This is the lower cover for the electronics of a spraying drone. It keeps out rain and spray mist and carries no load. Datum: the middle of the craft, in the plane of the arm axes, X toward the tail.

- It encloses a plate 304 x 250 mm whose underside is 22 mm down. Four M3 posts at (±100, ±45) end 47 mm down.
- The upper cover laps outside it and ends 2.4 mm below the plane. Its inner face lies 194.6 mm to the nose, 168.6 to the tail, 136.6 to each side and 159.6 to the 45° corner faces.
- Arms leave at 45° to X through grommets for 36 mm holes, and a mast leaves at the tail through one for 18 mm. Each hole is shared with the upper cover.
- Leg sockets start at (±67, ±109) on the plate, splay 20° outward and need 30 mm holes for their foam collars.
- The battery socket, 16 x 30 mm, reaches 49 mm down at (118, 0), and its plug enters from below. A foam ring, 46 mm across and 3 mm thick, is glued to the inside of this cover's floor and grips the socket. A loom grommet at (110, -64) needs 14 mm.

We build 400 a year.

A large, thin, unloaded cover at 400 a year doesn't earn a moulding tool. I vacuum form it from 2 mm ASA, which stands sun and weather, over a raised tool. Forming leaves about 1.4 mm on the flanks and 1.7 mm on the floor.

The plan is an octagon with its corner faces square to the arms, so each arm opening is a plain round cut. The rim stands 2.4 mm above the arm plane and 0.8 mm inside the upper cover. Water running down the outside therefore passes the joint. The sides taper from 136 to 110 mm half width, which frees the shell from the tool.

The floor's inner face lies at 47 mm, on the posts, with 3.4 mm screw holes. The leg holes are bored at the legs' own 20°, so the collars are squeezed evenly. A 36 mm opening lets the battery socket through, with the foam ring closing the gap round it, and a 3 mm hole in the middle drains what gets in.

The part in CadQuery (millimetres):

```python
"""Belly. As it is formed, floor up; in the craft it hangs turned over about X."""

import math
import cadquery as cq

CLEAR = {3: 3.4, 4: 4.5, 5: 5.5}  # clearance holes for M3, M4 and M5


def sin(angle):
    return math.sin(math.radians(angle))


def cos(angle):
    return math.cos(math.radians(angle))


def polar(radius, angle):
    return radius * cos(angle), radius * sin(angle)


def corners(x, y):
    return [(x, y), (-x, y), (-x, -y), (x, -y)]


ARM_Z = 430
ARM_HEADINGS = (45, 135, 225, 315)
PLATE_T, PLATE_GAP = 2, 40
PLATE_BOTTOM = ARM_Z - PLATE_GAP / 2 - PLATE_T
SEAM_LAP = 2.4
SEAM_INSET = 2.2
FLANK_WALL = 1.4
FLOOR_WALL = 1.7
SHELL_RIM = (-SEAM_LAP, 196, 170, 138, 161, 40)
BELLY_POST_L = 25
BELLY_DEPTH = ARM_Z - PLATE_BOTTOM + BELLY_POST_L + FLOOR_WALL
BELLY = [
    (-SEAM_LAP, *(size - SEAM_INSET for size in SHELL_RIM[1:])),
    (26, 193, 167, 135, 158, 39),
    (46.5, 184, 164, 132, 155, 39),
    (BELLY_DEPTH, 152, 140, 110, 130, 32),
]
BELLY_POSTS = corners(100, 45)
ARM_PORT, MAST_PORT, LEG_PORT, PORT_START, PORT_L = 36, 18, 30, 180, 40
SEAM_PORTS = [*((heading, ARM_PORT) for heading in ARM_HEADINGS), (0, MAST_PORT)]
BELLY_DRAIN_D = 3
SKID_Y = 252
PAD_D = 30
SKID_Z = PAD_D / 2
LEG_X, LEG_SPLAY = 67, 20
LEG_REACH = (PLATE_BOTTOM - SKID_Z) / cos(LEG_SPLAY)  # from the skid's axis to the lower plate
LEG_TOP_Y = SKID_Y - LEG_REACH * sin(LEG_SPLAY)
SOCKET_L = 38
INLET_X = 118
INLET_PORT = 36
LOOM_AT = (110, -64)
LOOM_HOLE = 14


def bore(place, d, depth):
    """The cutter for a plain hole that goes down from the given plane."""
    return cq.Workplane(place).circle(d / 2).extrude(-depth)


LEG_TOPS = [(s * x, -s * LEG_TOP_Y) for s in (1, -1) for x in (-LEG_X, LEG_X)]


def octagon(nose, tail, half, corner, radius):
    """The plan of plates and shells: its corner faces stand square to the arms."""
    reach, shift = corner * math.sqrt(2), max(tail - nose, 0) / 2
    side = [
        (tail, reach - tail + shift),
        (reach - half + shift, half),
        (half - reach + shift, half),
        (-nose, reach - nose - shift),
    ]
    points = side + [(x, -y) for x, y in reversed(side)]
    plan = cq.Wire.makePolygon([cq.Vector(x, y, 0) for x, y in points], close=True)
    return plan.fillet2D(radius, plan.Vertices())


def shell_body(rows, wall=0.0, steps=12):
    """The solid that a shell encloses, or with wall the room inside it."""
    sections = []
    for k in range(steps + 1):
        t, u = k / steps, 1 - k / steps
        z, *sizes = [
            u ** 3 * a + 3 * u * u * t * b + 3 * u * t * t * c + t ** 3 * d
            for a, b, c, d in zip(*rows)
        ]
        rise, _, _, spread, *_ = [
            u * u * (b - a) + 2 * u * t * (c - b) + t * t * (d - c)
            for a, b, c, d in zip(*rows)
        ]
        lean = math.atan2(-spread, rise)
        sink = 0 if k == 0 else wall if k == steps else wall * math.sin(lean)
        plan = octagon(*(size - wall * math.cos(lean) for size in sizes))
        sections.append(plan.moved(cq.Location(cq.Vector(0, 0, z - sink))))
    return cq.Workplane(obj=cq.Solid.makeLoft(sections))


def seam_port(heading, d):
    """Half of each opening for the arms and the mast."""
    place = cq.Plane(
        origin=(*polar(PORT_START, heading), 0),
        xDir=(0, 0, 1),
        normal=(cos(heading), sin(heading), 0),
    )
    return bore(place, d, PORT_L)


def leg_plane(x, y):
    """The plane across a leg's axis, at the end of its socket."""
    lean_y = math.copysign(sin(LEG_SPLAY), y)
    return cq.Plane(
        origin=(x, y + SOCKET_L * lean_y, ARM_Z - PLATE_BOTTOM + SOCKET_L * cos(LEG_SPLAY)),
        xDir=(1, 0, 0),
        normal=(0, lean_y, cos(LEG_SPLAY)),
    )


FLOOR_PORTS = [
    *(
        (cq.Plane(origin=(x, y, BELLY_DEPTH + 5), xDir=(1, 0, 0), normal=(0, 0, 1)), d)
        for (x, y), d in [
            *((spot, CLEAR[3]) for spot in BELLY_POSTS),
            ((INLET_X, 0), INLET_PORT),
            ((LOOM_AT[0], -LOOM_AT[1]), LOOM_HOLE),
            ((0, 0), BELLY_DRAIN_D),
        ]
    ),
    *((leg_plane(x, y), LEG_PORT) for x, y in LEG_TOPS),
]
FLOOR_PORT_L = 34


def belly_room():
    below_floor = (
        cq.Workplane("XY", origin=(0, 0, BELLY_DEPTH - FLOOR_WALL))
        .rect(500, 500)
        .extrude(-100)
    )
    return shell_body(BELLY, FLANK_WALL).intersect(below_floor)


belly = shell_body(BELLY).cut(belly_room())
for heading, d in SEAM_PORTS:
    belly = belly.cut(seam_port(heading, d))
for place, d in FLOOR_PORTS:
    belly = belly.cut(bore(place, d, FLOOR_PORT_L))

result = belly
```
